This is the load-bearing base of the right foot of a 3.2 kg soccer robot. Taking the ankle's centre as datum, the floor is 35 mm below, and two brackets stand on the plate with their undersides 30 mm below. Each has two M3 nuts, 6 mm either side of the middle; one pair is 16 mm ahead and the other 8.5 mm behind. A rubber sole is bonded underneath, a 1 mm rubber mat on top, a bumper to the toe and soft strips, 1.5 mm thick, to the sides. The foot must support the robot at least 25 mm toward the other foot, 35 outward, 40 ahead and 60 behind, where a drive overhangs the heel. The other ankle is 80 mm away. All 31 N may rest on any edge, and three times that on landing. Ten a year.

Weight at the end of a leg has to be swung at every step, so I want a thin plate that gets its stiffness from its edges. It is 2 mm 5052-H32, laser-cut, with a rail 9.5 mm high bent up on each side. Relief slots at the ends of the rails keep the bends from tearing.

The plate reaches 29 mm inward, 39 outward, 44 ahead and 65 behind. Two such feet, with their side strips on, still have 80 − 2 × (29 + 1.5) = 19 mm between them. Three windows, two of 21 x 28 mm and one of 12 x 45, take out about 9 g.

The weakest place is behind the rails, where relief slots and rear windows leave 4 + 6 + 4 = 14 mm of width. With 31.4 N on the heel's edge, 12 mm away, the stress is 31.4 × 12 / (14 × 2² / 6) = 40 MPa. A landing makes it 121 MPa, against a yield of 193. Four 3.4 mm holes take the screws from below.

The model, in CadQuery:

```python
"""Right foot plate."""

import math

import cadquery as cq

ANKLE_HEIGHT = 35
M3_CLEAR = 3.4
PLATE = 2
BEARING_W = 5
ROLL_FLOAT = 0.4
FRONT_WEB_Y = 20.5
FRONT_BOSS = 1.1
BLOCK_FRONT = FRONT_WEB_Y + FRONT_BOSS + ROLL_FLOAT + BEARING_W
ANKLE_HORN_Y = 21.5
FOOT_IN, FOOT_OUT, TOE, HEEL, SOLE_T = 29, 39, 44, 65, 3
FOOT_TOP = SOLE_T + PLATE - ANKLE_HEIGHT
RAIL_Y, RAIL_TOP, RELIEF_W = (-28, 52), -22.5, 2
BRACKET_SCREW_X = 6
BRACKET_SCREW_IN = 13
FOOT_SCREWS = [(x, y) for x in (-BRACKET_SCREW_X, BRACKET_SCREW_X) for y in (BRACKET_SCREW_IN - BLOCK_FRONT - PLATE, ANKLE_HORN_Y - BRACKET_SCREW_IN)]
FOOT_WINDOWS = [(-19, 2, 28, 56), (8, 29, 28, 56), (17, 29, -24, 21)]  # under the mat, to save weight


def oblong(x0, x1, y0, y1, z, radius):
    """A piece of sheet with rounded corners, its underside at z."""
    return (
        cq.Workplane("XY", origin=((x0 + x1) / 2, (y0 + y1) / 2, z))
        .rect(x1 - x0, y1 - y0)
        .extrude(PLATE)
        .edges("|Z")
        .fillet(radius)
    )


def rail(edge, way, under):
    """The bend and upright flange along one side, with its outer face at x = edge."""
    start, hinge_z = edge - way * 2 * PLATE, under + 2 * PLATE
    s = math.sqrt(0.5)
    return (
        cq.Workplane("XZ", origin=(0, RAIL_Y[1], 0))
        .moveTo(start, under)
        .threePointArc((start + way * 2 * PLATE * s, hinge_z - 2 * PLATE * s), (edge, hinge_z))
        .lineTo(edge, RAIL_TOP)
        .lineTo(edge - way * PLATE, RAIL_TOP)
        .lineTo(edge - way * PLATE, hinge_z)
        .threePointArc((start + way * PLATE * s, hinge_z - PLATE * s), (start, under + PLATE))
        .close()
        .extrude(RAIL_Y[1] - RAIL_Y[0])
        .edges("|X and >Z")
        .fillet(1)
    )


def make_left_foot_plate():
    under, length = FOOT_TOP - PLATE, RAIL_Y[1] - RAIL_Y[0]
    base = cq.Workplane("XY", origin=(0, 0, under))
    part = oblong(-FOOT_IN, FOOT_OUT, -TOE, HEEL, under, 2)
    for edge, way in ((-FOOT_IN, -1), (FOOT_OUT, 1)):
        part = part.cut(base.center(edge, sum(RAIL_Y) / 2).box(4 * PLATE, length, 10))
        reliefs = (
            base.pushPoints([(edge, RAIL_Y[0] - RELIEF_W / 2), (edge, RAIL_Y[1] + RELIEF_W / 2)])
            .slot2D(4 * PLATE + 2 * RELIEF_W, RELIEF_W)
            .extrude(PLATE)
        )
        part = part.cut(reliefs).union(rail(edge, way, under))
    part = part.cut(base.pushPoints(FOOT_SCREWS).circle(M3_CLEAR / 2).extrude(PLATE))
    for window in FOOT_WINDOWS:
        part = part.cut(oblong(*window, under, 4))
    return part


result = make_left_foot_plate().mirror("YZ")
```
